A kalimba's 15 tines cross a 3 mm steel rod, 113 mm long, and this part carries that rod and passes its vibration to the soundboard. The rod's axis must lie 5 mm above the soundboard and 51 mm from the box's head end, square to the centre line. The tines press it down with 26 N each, 390 N together. The rod is laid in from above by hand. The tines' undersides are 6.5 mm above the soundboard at the rod and fall by 5.5° toward the head. The soundboard is flat for 122 mm across at this point. Make 3,000 a year.

I choose a plain teak bar, 10 mm wide, 4.5 mm high and 114 mm long, with a groove along the middle of its top. The 10 mm base spreads the load to 390/(114 x 10) = 0.34 MPa, so the bar does not mark the soundboard.

The groove has the rod's own 1.5 mm radius and is 1 mm deep. That is less than half the rod, so it drops in from above and seats over 2.8 mm of width at about 1.2 MPa. It leaves the axis 5 mm above the soundboard and 2 mm of rod standing proud. The tines clear the bar's rear edge by about 1.5 mm.

The bar is cut from strip. A ball cutter makes the groove in one pass, and the upper edges are rounded to 1 mm on the router. It is oiled and needs no glue.

CAD program (CadQuery, mm):

```python
"""Bridge bar."""

import cadquery as cq

BAR_L, BAR_EDGE_R = 114, 1
BRIDGE_W = 10
BRIDGE_H = 4.5
GROOVE_DEPTH = 1
ROD_D = 3
ROD_Z = BRIDGE_H - GROOVE_DEPTH + ROD_D / 2

bar = (
    cq.Workplane("XY")
    .rect(BAR_L, BRIDGE_W)
    .extrude(BRIDGE_H)
    .faces(">Z")
    .edges()
    .fillet(BAR_EDGE_R)
)

rod = (
    cq.Workplane("YZ")
    .center(0, ROD_Z)
    .circle(ROD_D / 2)
    .extrude(BAR_L / 2, both=True)
)

result = bar.cut(rod)
```
